A glass code disc, 54 mm outside, 14 mm in the bore and 1 mm thick, has to be mounted on an encoder's spindle so that it can be nudged true under a microscope and then glued. Zero is the rear face of the last bearing's inner ring, 11.5 mm over, from which the 7.99 mm spindle stands out 4.2 mm with an M3 thread in its end. The disc's front face belongs at 3.5 mm; a fixed boss with a 17 mm hole surrounds the spindle up to 1.5 mm, and a circuit board with an 18 mm hole begins at 6.5 mm. The part must also clamp the bearing's inner ring, and turns at 3000 rpm; yearly need 4,000.

Two jobs meet here, clamping the bearing and seating the disc, and one turned piece of 6061-T6 does both with little mass on the spindle.

A 10.5 mm nose passes through the boss's hole and presses only on the inner ring. The 8.01 mm bore is 4.5 mm deep, 0.3 mm more than the spindle stands out, so the M3 screw's force goes into the ring and not into the spindle's end. Retaining compound fills the 0.02 mm of play.

The disc lies on a 22 mm flange, 1.5 mm thick, which runs 0.5 mm clear of the boss. The flange's face is cut with the hub held true in a collet, since a tilted seat would make the disc wobble. The spigot in the disc's bore is 13.6 mm, so the glass can move 0.2 mm each way while it is centred. The hub is 7 mm long and reaches into the board's hole with 2.2 mm to spare all round.

The part in CadQuery (millimetres):

```python
"""Code hub."""

import math
import cadquery as cq

LEAD_IN = 0.5
CLEAR = {3: 3.4, 4: 4.5, 5: 5.5}  # clearance holes
BASE_SCREW = 3
SMALL_BEARING, SMALL_BEARING_Z = (8, 19, 6), 8.5  # 698
SMALL_WAVE = (18.6, 15.3, 0.25, 1)
SMALL_BEARING_2_Z = SMALL_BEARING_Z + SMALL_BEARING[2] + SMALL_WAVE[3]
BASE_LIP_Z = SMALL_BEARING_2_Z + SMALL_BEARING[2]
SPINDLE_SHOULDER_D = 10.5
SPINDLE_L = 17.2
SPINDLE_PLAY = 0.01
CODE_BORE = 14
CODE_Z = 25
CODE_HUB_D, CODE_HUB_T, CODE_HUB_L = 22, 1.5, 7
CODE_HUB_NIP, CENTRING = 0.3, 0.2  # the hub clamps the inner rings before it reaches the spindle's end; the disc has room to be centred


def within(profile):
    """All between a profile and the axis."""
    points = [(0, profile[0][1]), *profile, (0, profile[-1][1])]
    return cq.Workplane("XZ").polyline(points).close().revolve(360, (0, 0, 0), (0, 1, 0))


def seat(d, mouth, floor, lead=LEAD_IN):
    """The profile of a bore with its lead-in."""
    return [(d / 2 + lead, mouth), (d / 2, mouth + math.copysign(lead, floor - mouth)), (d / 2, floor)]


CODE_SEAT = CODE_Z - BASE_LIP_Z
CODE_HUB_DEPTH = SMALL_BEARING_Z + SPINDLE_L + CODE_HUB_NIP - BASE_LIP_Z
CODE_HUB_FRONT = [(SPINDLE_SHOULDER_D / 2, 0), (SPINDLE_SHOULDER_D / 2, CODE_SEAT - CODE_HUB_T), (CODE_HUB_D / 2, CODE_SEAT - CODE_HUB_T)]
CODE_HUB_REAR = [(CODE_HUB_D / 2, CODE_SEAT), (CODE_BORE / 2 - CENTRING, CODE_SEAT), (CODE_BORE / 2 - CENTRING, CODE_HUB_L - 0.3), (CODE_BORE / 2 - CENTRING - 0.3, CODE_HUB_L)]
CODE_HUB_SEAT = seat(SMALL_BEARING[0] + SPINDLE_PLAY, 0, CODE_HUB_DEPTH, 0.3)

hub = (
    within(CODE_HUB_FRONT + CODE_HUB_REAR)
    .cut(within(CODE_HUB_SEAT))
    .faces(">Z")
    .workplane()
    .hole(CLEAR[BASE_SCREW])
)

result = hub
```
